- A post inside a hollow copper contact of a vacuum interrupter. It takes the closing force that the contact's slotted wall is too springy to carry.
- Datum: the bottom of a Ø24 recess in the contact's floor, z = 0. A Ø12 hole in its middle is filled by a spigot that ends 0.1 mm lower and is not to be relied on.
- Above: the underside of the contact disc at z = 12.5 mm. The disc must seat on the contact's wall first; filler takes up as much as 0.1 mm here.
- Around: the contact's bore, Ø40.
- Load: 2,300 N in compression.
- Current should stay in the copper wall, a parallel path of about 2 µΩ.
- High vacuum, brazed near 780 °C.
- 40,000 a year, two for each interrupter.

The post has to be strong but a poor conductor, and 304L is both. A thin waist raises its resistance further: 0.72 µΩm × 8.4 mm / 113 mm² ≈ 53 µΩ, against 2 µΩ in the copper, so it takes only about 4% of the current.

The waist is Ø12, where 2,300 N gives 20 MPa. At each end a flange, Ø23.9 and 2 mm thick, spreads the force over the soft copper and the disc. The lower flange bridges the Ø12 hole; its shear there is 2,300/(π × 12 × 2) = 31 MPa. Radii of 1.5 mm lead the waist into both flanges.

The length is 12.4 mm, 0.1 mm less than the room, so the disc seats on the wall and filler closes the gap. The Ø23.9 flange is centred by the recess.

It is turned and parted from bar, faced to length and nickel-plated for brazing. Both ends are alike, so it can't be fitted upside down.

The model, in build123d:

```python
"""Contact support."""

from build123d import *

EDGE = 0.5  # chamfer on turned edges
BRAZE_PLAY = 0.1
RELIEF = 0.1  # keeps a second seat clear of the first; filler takes it up
SPIGOT_L = 4.9
CUP_H = 19
SUPPORT_D, SUPPORT_WAIST, SUPPORT_END, SUPPORT_R = 24, 12, 2, 1.5
DISC_SPIGOT = 1.5
SUPPORT_Z = SPIGOT_L + RELIEF
SUPPORT_H = CUP_H - SUPPORT_Z - DISC_SPIGOT - RELIEF
CORNER = (Align.MIN, Align.MIN)

with BuildPart() as support:
    with BuildSketch(Plane.XZ) as half:
        Rectangle((SUPPORT_D - BRAZE_PLAY) / 2, SUPPORT_H, align=CORNER)
        chamfer(half.vertices().group_by(Axis.X)[-1], EDGE)
        with Locations((SUPPORT_WAIST / 2, SUPPORT_END)):
            RectangleRounded(SUPPORT_D, SUPPORT_H - 2 * SUPPORT_END, SUPPORT_R, align=CORNER, mode=Mode.SUBTRACT)
    revolve(axis=Axis.Z)

result = support.part
```
